- Holds the outer ring of a steering bearing up against a housing, and carries the seal below it.
- Datum: steering axis; z = 0 at the housing's shoulder, which bears on the outer ring's top face; down is negative; mm.
- Bearing: 126 outside, 8 high, z −8 to 0.
- Housing: bore of 130.4 from z 0 to −4, with a root radius of 1 at the shoulder, then 144 from a face at z −4 downward. Twelve 4.5 holes come through that face on a 137 circle, countersunk from above for M4 x 12 screws whose tips reach z −8.5.
- Seal: 122 outside, 3 high, on a 115 track below the bearing.
- The housing's underside is at z −13; the cup stays above it. Liquid sealant shuts the joint between cup and housing.
- Load: 4,905 N up through the bearing into the shoulder, with 172 Nm of tilt in a stop.
- Wet, dusty floor below. 400 a year.

The weight goes straight into the housing's shoulder, so the cup only has to clamp the ring and hold it against tilt. What matters is that seal seat, bearing seat and pilot run true, so all three are turned in one chucking from C45.

The flange face stops 0.3 mm short of the housing. The screws then pull on the bearing ring alone and clamp it whatever its width tolerance. For the same reason the sleeve ends 0.3 mm below the ring's top face.

The twelve M4 threads are blind from above. The flange is 8.2 mm thick and the screws engage 4.2 mm, so no hole opens toward the wet floor. The seal seat of 122 is 4.5 mm deep, and its step up to 126 carries the bearing ring. Zinc plating protects the exposed underside.

The model, in build123d:

```python
"""Bearing cup, the same way up as in the brief. Here z = 0 lies 25.5 mm above the housing's shoulder, which is at MAIN_TOP."""

import math
from typing import NamedTuple
from build123d import *

class Turned(NamedTuple):
    """A piece that is round about Z: from start upward, steps of (diameter, end) outside and inside. Outer corners are chamfered, but for the diameters in sharp."""
    start: float
    outside: list
    inside: list = []
    chamfer: float = 0.3
    sharp: tuple = ()


class Holes(NamedTuple):
    """Holes of one size that start at the points and run along way. kind: drilled, tapped, reamed or bored; sink: a 90 degree countersink; counter: (diameter, depth)."""
    at: list
    way: tuple
    d: float
    depth: float
    kind: str = "drilled"
    through: bool = False
    sink: float = 0
    counter: tuple = ()
    fine: float = 0

    @property
    def pitch(self):
        return self.fine or COARSE[self.d]

    @property
    def drill_d(self):
        return {"tapped": lambda: round(self.d - self.pitch, 2), "reamed": lambda: round(self.d - 0.2, 1)}.get(self.kind, lambda: self.d)()

    @property
    def drill_depth(self):
        return self.depth + (0 if self.through else {"tapped": lambda: 2 * self.pitch, "reamed": lambda: 0.8}.get(self.kind, lambda: 0)())


def polar(r, angle, centre=(0, 0)):
    return centre[0] + r * math.cos(math.radians(angle)), centre[1] + r * math.sin(math.radians(angle))


def circle_of(count, r, first=0.0, centre=(0, 0)):
    return [polar(r, first + 360 * k / count, centre) for k in range(count)]


def level(z, points):
    return [(x, y, z) for x, y in points]


DOWN = (0, 0, -1)
DRILL_POINT = 140
COARSE = {2.5: 0.45, 3: 0.5, 4: 0.7, 5: 0.8, 6: 1.0, 8: 1.25}
LEAD_IN = 0.4
PILOT_PLAY = 0.06
MAIN_BEARING = (110, 126, 8)
CLAMP_GAP = 0.3  # a bearing's clamp stands clear of what it is screwed to, so that the screws load the ring alone
CUP_D = 144
CUP_LOW = -38
MAIN_LOW = -33.5
MAIN_TOP = MAIN_LOW + MAIN_BEARING[2]
TABLE_SEAL = (115, 122, 3)
CUP_SEAT = -29.5
CUP_SLEEVE_D = 130
CUP_SCREWS = circle_of(12, 68.5, 15)  # tightened to 1 N m
CUP = Turned(CUP_LOW, [(CUP_D - PILOT_PLAY, CUP_SEAT - CLAMP_GAP), (CUP_SLEEVE_D, MAIN_TOP - CLAMP_GAP)], [(TABLE_SEAL[1], MAIN_LOW), (MAIN_BEARING[1], MAIN_TOP - CLAMP_GAP)], LEAD_IN)
CUP_THREADS = Holes(level(CUP_SEAT - CLAMP_GAP, CUP_SCREWS), DOWN, 4, 5.3, "tapped")


def corners(piece):
    """The half section of a turned piece as (radius, z, chamfer), counter-clockwise."""
    def steps(rows):
        starts = [piece.start, *(end for _, end in rows)]
        return [(d / 2, z) for (d, end), begin in zip(rows, starts) for z in (begin, end)]
    ring = steps(piece.outside) + steps(piece.inside or [(0, piece.outside[-1][1])])[::-1]
    out = []
    for a, b, c in zip(ring[-1:] + ring, ring, ring[1:] + ring[:1]):
        convex = (b[0] - a[0]) * (c[1] - b[1]) - (b[1] - a[1]) * (c[0] - b[0]) > 0
        room = min(math.dist(a, b), math.dist(b, c)) > 2.4 * piece.chamfer
        out.append((*b, piece.chamfer if convex and room and b[0] and 2 * b[0] not in piece.sharp else 0))
    return out


def chamfered(ring):
    """The points of an outline (x, y, chamfer) with its chamfers cut."""
    toward = lambda p, q: tuple(u + (v - u) * p[2] / math.dist(p[:2], q[:2]) for u, v in zip(p[:2], q[:2]))
    return [point for a, b, c in zip(ring[-1:] + ring, ring, ring[1:] + ring[:1]) for point in ((toward(b, a), toward(b, c)) if b[2] else (b[:2],))]


def half_section(points):
    with BuildSketch(Plane.XZ) as section:
        Polygon(*points, align=None)
    return section.sketch


def turn(piece, mode=Mode.ADD):
    revolve(half_section(chamfered(corners(piece))), Axis.Z, mode=mode)


def drill(*sets):
    """Threads stand at their major diameter; a blind hole ends in the drill's point."""
    for holes in sets:
        r, core = holes.d / 2, holes.drill_d / 2
        mouth = [(holes.counter[0] / 2, 0), (holes.counter[0] / 2, holes.counter[1]), (r, holes.counter[1])] if holes.counter else [(holes.sink / 2, 0), (r, holes.sink / 2 - r)] if holes.sink else [(r, 0)]
        end = [(0, holes.depth)]
        if holes.kind in ("drilled", "tapped", "reamed") and not holes.through:
            end = [(core, holes.depth), (core, holes.drill_depth)] * (core < r) + [(0, holes.drill_depth + core / math.tan(math.radians(DRILL_POINT / 2)))]
        tool = Solid.revolve(half_section([(0, 0), *mouth, (r, holes.depth), *end]).face(), 360, Axis.Z)
        add([Plane(spot, z_dir=holes.way) * tool for spot in holes.at], mode=Mode.SUBTRACT)


with BuildPart() as cup:
    turn(CUP)
    drill(CUP_THREADS)

result = cup.part
```
